- Ties a drone's front motor to the rear arm on the same side, so that a sideways knock isn't left to the arm roots alone.
- Datum: midway between the two rear screws, x toward the front motor's centre, which is at (145.2, 0). Angles run anticlockwise from x, seen from above on the left side.
- Rear end: lies flat under the rear arm, 5.5 mm thick. Two M3 screws come from above, 6 mm either side of the datum on a line at 107 degrees, and must find their thread below the arm.
- Front end: lies flat under the motor's mounting pad, in the same plane. It shares the two motor screws at 86 and 176 degrees about the motor's centre, M3 on a 16 or 19 mm circle.
- Room below the arms: 6 mm to the ground.
- The load comes from knocks and runs mostly lengthways, as push or pull. Motor thrust is carried by the arms.
- 4,000 a year, half on each side of the drone.

A part that mostly takes push and pull along its length can be a thin flat strip. I rout it from 2 mm carbon-epoxy sheet with the main fibres lengthways, 7.5 mm wide. Pull is no problem for the strip itself. Under push it buckles at π² × 60,000 × 5 / 145² = about 140 N if the ends turn freely, and at more when they are clamped. A thicker strip would hold more but weigh more.

The rear end widens into a head around two 4.4 mm holes for press nuts, with at least 2.3 mm of sheet round each. The nuts go in from below, and nut and screw end together stay well within the 6 mm.

The front end is a toe with two radial slots, each covering both motor circles. It reaches only under the half of the pad where those two screws are.

Every hole goes straight through and neither face has a pocket, so the same piece turned over fits the other side.

The part in CadQuery (millimetres):

```python
"""Brace. Screwed under the rear arm's lug. Its toe is clamped by the front motor's two rear screws: M3x10 there, M3x8 in the other two."""

import math
import cadquery as cq

BRACE_T = 2.0
M3_HOLE = 3.2
PRESS_HOLE = 4.4
FRONT_BOLT, FRONT_ANGLE, FRONT_REACH = (19, 24.5), 66, 126.5
REAR_BOLT = (-19, 20.5)
REAR_ANGLE = 132.5
MOTOR_CIRCLES = (16, 19)  # M3 bolt circles of 22xx to 28xx outrunners
LUG_AT, LUG_OUT, LUG_PITCH = 70.5, 8, 12
BRACE_HEAD = [(10, -1.5, 8), (6, -9, 3.5), (-1, -12, 4.5), (-7.5, 8.5, 4.5), (0.5, 11.5, 3.5), (6.5, 6, 10)]  # leaves 2.3 round each press nut
BRACE_FLARE = (-14, 7, 30)  # from the motor's centre
BRACE_TOE = [(1.5, 15, 4), (6, 9.5, 3.5), (3, 4, 1.5), (-4, 4, 4), (-4, -3, 1.5), (-11, -4, 4), (-15, -0.5, 3)]  # under the motor pad


def along(start, angle, u, v=0.0):
    """The point u along and v to the left of a line that leaves start at that angle."""
    c, s = math.cos(math.radians(angle)), math.sin(math.radians(angle))
    return (start[0] + u * c - v * s, start[1] + u * s + v * c)


FRONT_MOTOR = along(FRONT_BOLT, FRONT_ANGLE, FRONT_REACH)
LUG_CENTRE = along(REAR_BOLT, REAR_ANGLE, LUG_AT, -LUG_OUT)
BRACE_L = math.dist(LUG_CENTRE, FRONT_MOTOR)
BRACE_ANGLE = math.degrees(math.atan2(FRONT_MOTOR[1] - LUG_CENTRE[1], FRONT_MOTOR[0] - LUG_CENTRE[0]))
BRACE_HOLES = [along((0, 0), REAR_ANGLE - BRACE_ANGLE, way * LUG_PITCH / 2) for way in (-1, 1)]
MOTOR_SLOT_R = sum(MOTOR_CIRCLES) / 4
MOTOR_SLOT_RUN = (MOTOR_CIRCLES[1] - MOTOR_CIRCLES[0]) / 2


def rounded(corners, thickness):
    """A plate from corners (x, y, radius)."""
    plate = cq.Workplane("XY").polyline([corner[:2] for corner in corners]).close().extrude(thickness)
    for x, y, radius in corners:
        if radius:
            plate = plate.edges(cq.selectors.NearestToPointSelector((x, y, thickness / 2))).fillet(radius)
    return plate


def motor_slots(centre, first, count):
    """Radial slots, 90 degrees apart, for both of the motor's bolt circles."""
    return (
        cq.Workplane("XY", origin=(*centre, 0))
        .polarArray(MOTOR_SLOT_R, first, 90, count, fill=False)
        .slot2D(MOTOR_SLOT_RUN + M3_HOLE, M3_HOLE)
    )


brace = rounded(BRACE_HEAD + [(BRACE_L + x, y, r) for x, y, r in (BRACE_FLARE, *BRACE_TOE)], BRACE_T)
brace = brace.cut(motor_slots((BRACE_L, 0), FRONT_ANGLE - BRACE_ANGLE + 45, 2).extrude(BRACE_T))
# for two press nuts
brace = brace.cut(cq.Workplane("XY").pushPoints(BRACE_HOLES).circle(PRESS_HOLE / 2).extrude(BRACE_T))

result = brace
```
